At the tail of an orchard sprayer a fan unit of about 110 kg hangs on two upright posts, its centre 200 mm behind them, and this part braces the right-hand post against jolts of 3 g. Taking the deck's rear edge and floor as datum, the post spans 3 to 43 mm forward and is 720 mm tall, with a flat outer side to weld to; the floor is 3 mm plate, stiff only over a rail at 0 to 40 mm and a cross tube at 310 to 350 mm. The part also carries a 2.3 kg pressure regulator on four M6 studs, 220 mm apart along and 110 mm up, centred 190 mm forward and 512 mm up, and must let signal leads through near 80 to 115 mm forward and 630 to 655 mm up; 150 a year, in a wet bay.

Half the fan's moment is 110 × 9.81 × 3 × 0.2 / 2 = 0.32 kN m. At the post's foot alone it would work on thin floor. A plate welded along the post and the floor turns it into a pair of forces about 310 mm apart, some 1 kN each, over the rail and the cross tube. That is why its foot runs from 9 to 342 mm.

It is flat 4 mm S235, laser-cut and powder coated, and 732 mm high, so it braces the post over its full length. Four 6 mm holes take pressed studs for the regulator, which then needs no nuts behind the plate. A rounded window of 80 × 90 mm passes the leads. There is a larger one of 260 × 100 mm below the studs. Nothing passes it here: it comes with the shape shared with the left-hand wall, where the motor cables go through.

The model, in CadQuery:

```python
"""Right bay wall. x runs forward from the deck's rear edge, y up from the ground, so that the floor lies at 588, and z outward from the post's side."""

import cadquery as cq

DECK_Z = 585  # top of the deck frame
DECK_T = 3  # floor plate
FLOOR_Z = DECK_Z + DECK_T
FAN_POST_Y = 23
BAY_T, BAY_END, BAY_TOP = 4, 342, 1320  # plates that brace the fan posts
REGULATOR_AT, REGULATOR_EARS = (190, 1100), (220, 110)


def corners(w, h, x=0, y=0):
    return [(x + i * w / 2, y + j * h / 2) for i, j in ((-1, -1), (1, -1), (1, 1), (-1, 1))]


def opening(w, h, radius, x, y):
    """A cutter for a rounded rectangular way through the plate."""
    return (
        cq.Workplane("XY")
        .center(x, y)
        .rect(w, h)
        .extrude(BAY_T)
        .edges("|Z")
        .fillet(radius)
    )


RIGHT_BAY_STUDS = corners(*REGULATOR_EARS, *REGULATOR_AT)
studs = RIGHT_BAY_STUDS

wall = (
    cq.Workplane("XY")
    .moveTo(FAN_POST_Y - 14, FLOOR_Z)
    .lineTo(BAY_END, FLOOR_Z)
    .lineTo(BAY_END, BAY_TOP)
    .lineTo(FAN_POST_Y - 14, BAY_TOP)
    .close()
    .extrude(BAY_T)
    .edges("|Z and >X and >Y")
    .fillet(15)
    .edges("|Z and <X and >Y")
    .fillet(5)
    .cut(opening(260, 100, 30, 190, 975))  # unused here: the left-hand wall's way for the motor cables
    .cut(opening(80, 90, 25, 95, 1240))  # way for the signal leads
    .cut(cq.Workplane("XY").pushPoints(studs).circle(6 / 2).extrude(BAY_T))
)

result = wall
```
